- Job: body of a driven wheel under a 500 kg warehouse vehicle; it joins the tyre to the gearbox.
- Datum: face of the gearbox's output flange, z outward.
- Flange: 50 mm across, pilot 25 mm and 4 long, six M6 threads 10 deep on a 40 mm circle.
- Behind it: the gearbox's nose, 64 mm across, and four fixed screw heads within a 90 mm circle, up to z -19. A fixed plate faces the wheel at z -25.
- Tyre: polyurethane, moulded onto this part, 140 mm outside, 8 thick, from z -22 to 18.
- Cover: a disc of 104 mm, 3 thick, flush at z 18, held by twelve M3 on an 88 mm circle.
- Loads: 1,250 N radial, doubled over joints; 35 N·m peak, both ways.
- Wheels must come off from outside with hand tools.
- 1,200 a year.

Everything here is round about one axis, so I turn it from 6061-T6, with the holes on the mill.

The tyre must sit over the gearbox's nose, so the core is a cup. Its 108 mm inside clears the 90 mm circle of screw heads by 9 mm all round, and leaves an 8 mm rim under the tyre. An 8 mm web bolts to the flange. A 56 mm recess takes the M6 heads, which end 1 mm under the cover.

Six M6 at about 9 kN each hold 6 × 9,000 × 0.15 × 0.02 = 162 N·m by friction, against 35.

A bond alone is a risk under drive and braking. The rim, 124 mm across, therefore steps down at both sides for the tyre to wrap round, and twelve holes of 5 mm, 7 deep, let it form pegs. They sit midway between the cover's threads.

The model, in CadQuery:

```python
"""Wheel core."""

from math import cos, radians, sin, tan
import cadquery as cq

LEAD_IN = 0.5


def polar(r, angle):
    return r * cos(radians(angle)), r * sin(radians(angle))


def circle_of(d, count, start=0):
    return [polar(d / 2, start + 360 * k / count) for k in range(count)]


M3_PITCH = 0.5
M6_CLEAR = 6.6
WHEEL_D = 140
WHEEL_W = 40
WHEEL_FACE = 258
TREAD_T = 8
DISC_D = 104
DISC_T = 3
DISC_SCREW_CIRCLE = 88
DISC_SCREWS = circle_of(DISC_SCREW_CIRCLE, 12)
CUP_D, WEB_T, HEAD_ROOM_D, TREAD_LIP, DISC_THREAD = 108, 8, 56, 6, 8  # inside of the core
RIM_STEP_D, PEG_D, PEG_DEPTH, PEGS = 118, 5, 7, circle_of(114, 12, 15)  # the tread wraps a step at each side of the rim and is pegged into the outer one
WHEEL_PILOT_D = 25
WHEEL_SCREW_CIRCLE = 40
WHEEL_SCREWS = circle_of(WHEEL_SCREW_CIRCLE, 6)
ARM_Y = 203
WHEEL_REACH = 37


def lathe_points(profile):
    """A profile of (diameter, z) or (diameter, z, chamfer), as (r, z) with its chamfers cut."""
    spots, out = [cq.Vector(p[0] / 2, p[1]) for p in profile], []
    for k, (p, spot) in enumerate(zip(profile, spots)):
        near = (spots[k - 1], spots[(k + 1) % len(spots)])
        out += [spot + (q - spot).normalized() * p[2] for q in near] if len(p) > 2 else [spot]
    return [(p.x, p.y) for p in out]


def turned(points):
    return cq.Workplane("XZ").polyline(points).close().revolve(360, (0, 0, 0), (0, 1, 0))


def tapped(places, z, m, pitch, depth):
    """A blind thread, with the drill's run-out and point under it."""
    d, deep = round(m - pitch, 1), depth + 3 * pitch
    point = d / 2 / tan(radians(59))
    thread = turned([
        (0, 0), (m / 2, 0), (m / 2, -depth),
        (d / 2, -depth), (d / 2, -deep), (0, -deep - point),
    ]).val()
    return (
        cq.Workplane("XY", origin=(0, 0, z))
        .pushPoints(places)
        .eachpoint(lambda loc: thread.moved(loc), True)
    )


WHEEL_OUT = WHEEL_FACE - ARM_Y - WHEEL_REACH
WHEEL_IN, CORE_OUT, CORE_D = WHEEL_OUT - WHEEL_W, WHEEL_OUT - DISC_T, WHEEL_D - 2 * TREAD_T
RIM = [(RIM_STEP_D, WHEEL_IN), (RIM_STEP_D, WHEEL_IN + TREAD_LIP), (CORE_D, WHEEL_IN + TREAD_LIP, 1), (CORE_D, WHEEL_OUT - TREAD_LIP, 1), (DISC_D, WHEEL_OUT - TREAD_LIP), (DISC_D, CORE_OUT)]
CORE_PROFILE = [(WHEEL_PILOT_D, 0, LEAD_IN), (CUP_D, 0), (CUP_D, WHEEL_IN, 1), *RIM, (HEAD_ROOM_D, CORE_OUT, LEAD_IN), (HEAD_ROOM_D, WEB_T), (WHEEL_PILOT_D, WEB_T, LEAD_IN)]

wheel_holes = cq.Workplane("XY").pushPoints(WHEEL_SCREWS).circle(M6_CLEAR / 2).extrude(WEB_T)
peg_holes = (
    cq.Workplane("XY", origin=(0, 0, WHEEL_OUT - TREAD_LIP))
    .pushPoints(PEGS)
    .circle(PEG_D / 2)
    .extrude(-PEG_DEPTH)
)

result = (
    turned(lathe_points(CORE_PROFILE))
    .cut(wheel_holes)
    .cut(tapped(DISC_SCREWS, CORE_OUT, 3, M3_PITCH, DISC_THREAD))
    .cut(peg_holes)
)
```
